One of two swinging arms that hold a driven wheel under a vehicle; sizes are from the axle, and sideways from the wheel's middle, with this arm's inner face at 33 mm and room out to 60. It takes a 16 mm pivot shaft 110 mm behind, clamped by a 30 × 5 mm disc sunk flush outside; an 8 mm rod 109.5 ahead and 30.5 below, with 1,190 N from a shock; and a 110 mm round housing with an upper half flange of 68.5 mm radius, 10 thick, inside, and six M6 screws on 62.6 mm radius every 36° from level to level. That housing must come out downward. A 25 × 15 mm buffer with an M6 stud, over the axle, must lie flat on a ceiling that is 97.5 mm above the axle once the arm has swung up 2.6°, and takes 2.7 kN. The shock's 36 mm collar, centred 67 mm out, leans back 9° and starts 18 mm above the rod. 600 a year.

The housing leaves downward, so the arm becomes a saddle, open below. At 600 a year I mill it from 25 mm 6061 plate, as a flat profile with pockets from both faces.

The saddle is 74 mm in radius outside and 55.05 inside. A step 10 mm deep takes the half flange, and a 1.5 mm chamfer behind it leads the housing in. The shock bends the saddle hardest where it is thin, about 37 mm ahead of the axle: 1,190 × 72.5 mm on a section of 15 × 19 mm is at most 96 MPa, against 240 at yield, without help from the bolted flange.

The buffer stands on a raised pad on the crown, tilted 2.6° so that it meets the ceiling squarely. Its M6 thread falls between two flange screws.

The shock's collar reaches in to 49 mm, so the nose is cut back 10 mm there, to 48. The pivot boss has a 24 mm radius and a 30 × 5 mm recess for the disc.

CAD program (build123d, mm):

```python
"""Near arm. x = 0 and y = 0 on the axle, x ahead and y up; z = 0 on the arm's inner face, 33 mm from the wheel's middle, and z points outward."""

import math
from functools import cache
from build123d import *

WHEEL_D = 125
AXLE_Z = WHEEL_D / 2
PIVOT_X = -110  # the arms' pivot, level with the axle
SWING = 2.6  # degrees each way: 5 mm at the wheel
LEAD = 0.5  # lead-in chamfer
PITCH = {2.5: 0.45, 3: 0.5, 4: 0.7, 5: 0.8, 6: 1, 8: 1.25}  # ISO metric coarse


def ring_of(radius, angles):
    return [(radius * math.cos(math.radians(a)), radius * math.sin(math.radians(a))) for a in angles]


RACE_Z = 189
INNER_LOW = -12
PLATE_Z = RACE_Z + INNER_LOW  # top of the plate over the arm, from the floor; its underside is the buffer's ceiling
PLATE_T = 12
UNDER = PLATE_Z - PLATE_T
ARM_T = 25
SADDLE_R, BOSS_R, ARM_BLEND = 74, 24, 20
NOSE_X, NOSE_LOW, NOSE_TOP, NOSE_SLOPE, NOSE_R = 119.5, -37, -18, 17, 5
HOUSING_D = 110
EAR_R = 68.5
EAR_T = 10
SEAT_PLAY = 0.05
EAR_SCREWS, EAR_HOLE = ring_of(62.6, range(0, 181, 36)), 6.4
FORK_LEAD = 1.5  # chamfer on the saddle's edge: it leads the housing with its half flange in between the arms
ROD_X, ROD_Y = 109.5, -30.5  # the tie rod, from the axle
RELIEF_DEEP, RELIEF_HALF, RELIEF_UP = 10, 22, 14.5  # room for the shock's collar
PIVOT_END = 16
PIVOT_CAP_D = 30
PIVOT_CAP_T = 5
BRACKET_TOP = UNDER - AXLE_Z
BUFFER_H = 15
BUFFER_THREAD = 9.5
PAD_W, PAD_SLOPE, PAD_R = 28, 20, 3  # the buffer stands on a pad on the arm's crown
PAD = Pos(PIVOT_X, 0) * Rot(0, 0, -SWING) * Pos(-PIVOT_X, BRACKET_TOP - BUFFER_H)  # level, with its buffer at the plate, when the wheel is fully up
SHOCK_LEAN = 9
PIN_D = 8


def outline(points):
    """A closed sketch through (x, y) corners; a third number is a chamfer there, or a radius if negative."""
    with BuildSketch() as sketch:
        with BuildLine():
            Polyline(*[p[:2] for p in points], close=True)
        make_face()
        for x, y, size in (p for p in points if len(p) > 2):
            corner = sketch.vertices().sort_by_distance((x, y, 0))[0]
            chamfer(corner, size) if size > 0 else fillet(corner, -size)
    return sketch.sketch


def half(section):
    """Half the section of a round piece, with the radius along x."""
    return outline([(d / 2, *rest) for d, *rest in section])


def upright(section):
    """The half section stood up beside the z axis, ready to revolve."""
    return Plane.XZ * (half(section) if isinstance(section, list) else section)


def turned(section):
    with BuildPart() as piece:
        revolve(upright(section), Axis.Z)
    return piece.part


def point_of(d):
    """Height of a 118 degree drill point."""
    return d / 2 / math.tan(math.radians(59))


def core_of(d, pitch=None):
    """Tap drill."""
    return round(d - (pitch or PITCH[d]) + 0.001, 2 if d < 3 else 1)


def drilled_for(d, deep):
    """Depth of the tap drill under a blind thread."""
    return deep + 2 * PITCH[d]


@cache
def hole(d, deep, mouth=0.0, point=False):
    """A hole down from z = 0, with a 90 degree mouth of that width a side."""
    top = [(d + 2 * mouth, 0), (d, -mouth)] if mouth else [(d, 0)]
    return turned([(0, 0), *top, (d, -deep), (0, -deep - point * point_of(d))])


@cache
def tapped(d, deep, mouth=0.3):
    """A blind thread down from z = 0, with its tap drill's hole under it."""
    core, drilled = core_of(d), drilled_for(d, deep)
    return turned([(0, 0), (d + 2 * mouth, 0), (d, -mouth), (d, -deep), (core, -deep), (core, -drilled), (0, -drilled - point_of(core))])


def cut(cutter, spots, z=0, below=False):
    """The cutter at each spot, going in from a top face or from below."""
    return [Location((x, y, z), (180 * below, 0, 0)) * cutter for x, y in spots]


def slot_outline(radius, low=-2 * SADDLE_R):
    """The saddle's opening: round above the axle, open below."""
    with BuildSketch() as slot:
        Circle(radius)
        Rectangle(2 * radius, -low, align=(Align.CENTER, Align.MAX))
    return slot.sketch


def arm_outline():
    with BuildSketch() as arm:
        Circle(SADDLE_R)
        with Locations((0, -BOSS_R)):
            Rectangle(2 * SADDLE_R, SADDLE_R, align=(Align.CENTER, Align.MAX), mode=Mode.SUBTRACT)
        Polygon((0, NOSE_LOW), (NOSE_X, NOSE_LOW), (NOSE_X, NOSE_TOP), (0, NOSE_TOP + NOSE_X * math.tan(math.radians(NOSE_SLOPE))), align=None)
        with Locations((PIVOT_X / 2, 0)):
            SlotCenterToCenter(-PIVOT_X, 2 * BOSS_R)
        with Locations(PAD):
            Trapezoid(PAD_W + 2 * PAD_SLOPE, PAD_SLOPE, 45, align=(Align.CENTER, Align.MAX))
        add(slot_outline(HOUSING_D / 2 + SEAT_PLAY), mode=Mode.SUBTRACT)
        near = lambda x, y: arm.vertices().sort_by_distance((x, y, 0))[0]
        fillet([near(side * PAD_W, SADDLE_R) for side in (-1, 1)], ARM_BLEND)
        fillet(arm.vertices().sort_by(Axis.Y)[-2:], PAD_R)
        fillet([near(-SADDLE_R, BOSS_R), near(SADDLE_R, NOSE_TOP / 4)], ARM_BLEND)
        fillet(near(NOSE_X, NOSE_TOP), NOSE_R)
        fillet([near(NOSE_X, NOSE_LOW), near(HOUSING_D / 2, NOSE_LOW), near(-HOUSING_D / 2, -BOSS_R)], 2)
    return arm.sketch


def relief_outline():
    """A step in the nose's outer face, square to the shock, that its collar stands in."""
    with BuildSketch() as relief:
        with Locations(Location((ROD_X, ROD_Y), SHOCK_LEAN)):
            with Locations((0, RELIEF_UP)):
                RectangleRounded(2 * RELIEF_HALF, 2 * RELIEF_HALF, 4, align=(Align.CENTER, Align.MIN))
    return relief.sketch


def on_pad(z):
    """A buffer's place on an arm."""
    return PAD * Location((0, 0, z), (-90, 0, 0))


@cache
def make_near_arm():
    with BuildPart() as arm:
        extrude(arm_outline(), ARM_T)
        extrude(slot_outline(EAR_R + 0.2), EAR_T, mode=Mode.SUBTRACT)  # the housing's half flange lies here
        extrude(Plane.XY.offset(EAR_T) * slot_outline(HOUSING_D / 2 + SEAT_PLAY + FORK_LEAD), FORK_LEAD, taper=45, mode=Mode.SUBTRACT)
        add(on_pad(ARM_T / 2) * tapped(6, BUFFER_THREAD), mode=Mode.SUBTRACT)
        extrude(Plane.XY.offset(ARM_T) * relief_outline(), -RELIEF_DEEP, mode=Mode.SUBTRACT)
        add(cut(hole(EAR_HOLE, ARM_T), EAR_SCREWS, ARM_T), mode=Mode.SUBTRACT)
        add(cut(hole(PIVOT_END, ARM_T, LEAD), [(PIVOT_X, 0)], below=True), mode=Mode.SUBTRACT)
        add(cut(hole(PIVOT_CAP_D, PIVOT_CAP_T, 0.3), [(PIVOT_X, 0)], ARM_T), mode=Mode.SUBTRACT)
        add(cut(hole(PIN_D, ARM_T, LEAD), [(ROD_X, ROD_Y)], below=True), mode=Mode.SUBTRACT)
    return arm.part


result = make_near_arm()
```
